Design the horizontal plate by which a 42 kg packing robot with a 3 kg load hangs under a machine frame. From the middle of its front edge, the frame offers M12 bolts at x = ±82, y = 28 and 168 mm, and 8 mm dowels at x = ±82, y = 98. An upright plate 205 wide is joined to the front edge, and two 12 mm ribs at x = ±50 are joined underneath from y = 10 to 170. Emergency stops of the drives add a moment of up to 800 Nm about the fore-and-aft axis. The upper face is the reference for the whole robot, so that one can be swapped for another without shims. The yearly need is 300.

The plate is welded to its neighbours, so it is S235, laser-cut from 12 mm sheet with the four bolt holes in the blank. These are 13.5 mm, because the dowels do the locating. After welding, the whole upper face is milled to leave 11 mm, and the two 8 mm dowel holes are reamed in the same clamping, so the face and the holes that place the robot agree.

The emergency stop sets the load: 800 Nm over 164 mm is 4.9 kN on one side's two bolts, 26 mm outside the rib. Over the rib's 160 mm the 11 mm plate sees 4880 × 26 / 3230 mm³ = 39 MPa, a sixth of what S235 yields at.

Width is 205, as the upright plate's, which leaves 20.5 mm from bolt centre to edge. The length of 190 leaves 22 mm behind the rear bolts. The rear corners are rounded to 12 mm.

The model, in build123d:

```python
"""Bracket top. Milled flat and reamed after welding; bolted and dowelled under the packer's frame"""

from build123d import *

CLEARANCE = {3: 3.4, 4: 4.5, 5: 5.5, 6: 6.6, 8: 9, 10: 11, 12: 13.5}
BRACKET_W = 205
BRACKET_PLATE = 12
BRACKET_SKIM = 1
BRACKET_DEPTH = 190
BRACKET_T = BRACKET_PLATE - BRACKET_SKIM  # the upper face is milled after welding
MOUNT_X, MOUNT_Y, MOUNT_PITCH, MOUNT_DOWEL_D = 82, 98, 140, 8  # four M12 and two dowels in the packer's frame
MOUNT_HOLES = [(i * MOUNT_X, MOUNT_Y + k * MOUNT_PITCH / 2) for i in (-1, 1) for k in (-1, 1)]
MOUNT_DOWELS = [(i * MOUNT_X, MOUNT_Y) for i in (-1, 1)]


def bracket_top_blank():
    with BuildSketch() as blank:
        Rectangle(BRACKET_W, BRACKET_DEPTH, align=(Align.CENTER, Align.MIN))
        fillet(blank.vertices().group_by(Axis.Y)[-1], BRACKET_PLATE)
        with Locations(*MOUNT_HOLES):
            Circle(CLEARANCE[12] / 2, mode=Mode.SUBTRACT)
    return blank.sketch


with BuildPart() as top:
    extrude(bracket_top_blank(), BRACKET_T)
    with Locations(*MOUNT_DOWELS):
        Hole(MOUNT_DOWEL_D / 2)

result = top.part
```
